- Two of these hold a 7.5 kg battery down in a mobile robot. The battery stands on foam in a bay and comes up through an opening in a plate.
- Datum: the plate's top face, on the battery's centre line.
- Battery: 155 mm wide, give or take a few millimetres with tolerance and swelling. Its top is 26 mm above the plate once the foam under it is squeezed by 2 mm.
- Plate: M5 threads 97.5 mm to either side of the centre line.
- The battery's carrying handle ends 30 mm from the strap's middle.
- Allow for jolts of 5 g upward, 368 N in all. The straps sit 70 and 140 mm from the battery's middle, on opposite sides of it, so the nearer one takes about 245 N.
- The battery must come out upward with ordinary tools.
- Yearly need: 1,000.

The strap has to press the battery onto its foam without gripping its sides. It is a hat, bent from 3 mm aluminium 5052, which folds well at a radius of one thickness.

Inside, it is 26 mm high, so when its feet are screwed flat to the plate the foam is squeezed by the intended 2 mm. It is 162 mm wide inside, 3.5 mm more than the battery on each side, which leaves room for swelling.

The jolt of 245 N on the nearer strap, spread over the battery's width between walls 165 mm apart at mid-thickness, bends the top with 245 x (165/4 - 155/8) = 5,360 N mm, or 5.36 N m. At 30 mm wide that is 119 MPa, about 60% of the 193 MPa at which the sheet yields in temper H32. The handle stays 15 mm away. The screw holes are slots, 6.5 x 5.5 mm, which take up the scatter of four bends. Two screws free each strap.

The model, in OpenSCAD:

```openscad
// Battery strap.

$fn = 96;

SHEET_T = 3;  // all bent aluminium of the base; inside radius = thickness
PLATE_Z = 155;
PLATE_T = 8;
PLATE_TOP = PLATE_Z + PLATE_T;
BELLY_Z = 50;
CLEAR_5 = 5.5;  // ISO 273 medium
BATTERY = [340, 155, 132];
STRAP_W = 30;
STRAP_FOOT = 24;
STRAP_INSIDE = BATTERY[1] + 7;
MAT_T = 6;
MAT_SQUEEZE = 2;
BATTERY_Z = BELLY_Z + SHEET_T + MAT_T - MAT_SQUEEZE;
BATTERY_TOP = BATTERY_Z + BATTERY[2];
STRAP_SCREW = STRAP_INSIDE / 2 + 16.5;
SLOT_L = 6.5;
eps = 0.01;

half = STRAP_INSIDE / 2;
height = BATTERY_TOP - PLATE_TOP;

function arc(centre, r, from, to, steps = $fn / 4) =
    [for (i = [0:steps])
        let (a = from + (to - from) * i / steps)
        centre + r * [cos(a), sin(a)]];

// Points of the other half, in the opposite order.
function mirrored(points) =
    [for (i = [len(points) - 1:-1:0]) [-points[i][0], points[i][1]]];

// Section of the strap; both faces of the sheet share the centres of the bends.
module bent_section(t, radius) {
    foot_bend = [half + t + radius, t + radius];
    top_bend = [half - radius, height - radius];
    under = concat(
        [[half + STRAP_FOOT, 0]],
        arc(foot_bend, radius + t, 270, 180),
        arc(top_bend, radius, 0, 90)
    );
    over = concat(
        arc(top_bend, radius + t, 90, 0),
        arc(foot_bend, radius, 180, 270),
        [[half + STRAP_FOOT, t]]
    );
    polygon(concat(under, mirrored(under), mirrored(over), over));
}

module slot(length, width) {
    hull()
        for (side = [-1, 1])
            translate([side * (length - width) / 2, 0])
                circle(d = width);
}

difference() {
    rotate([90, 0, 0])
        linear_extrude(height = STRAP_W, center = true)
            bent_section(SHEET_T, SHEET_T);
    for (side = [-1, 1])
        translate([side * STRAP_SCREW, 0, -eps])
            linear_extrude(height = SHEET_T + 2 * eps)
                slot(SLOT_L, CLEAR_5);
}
```
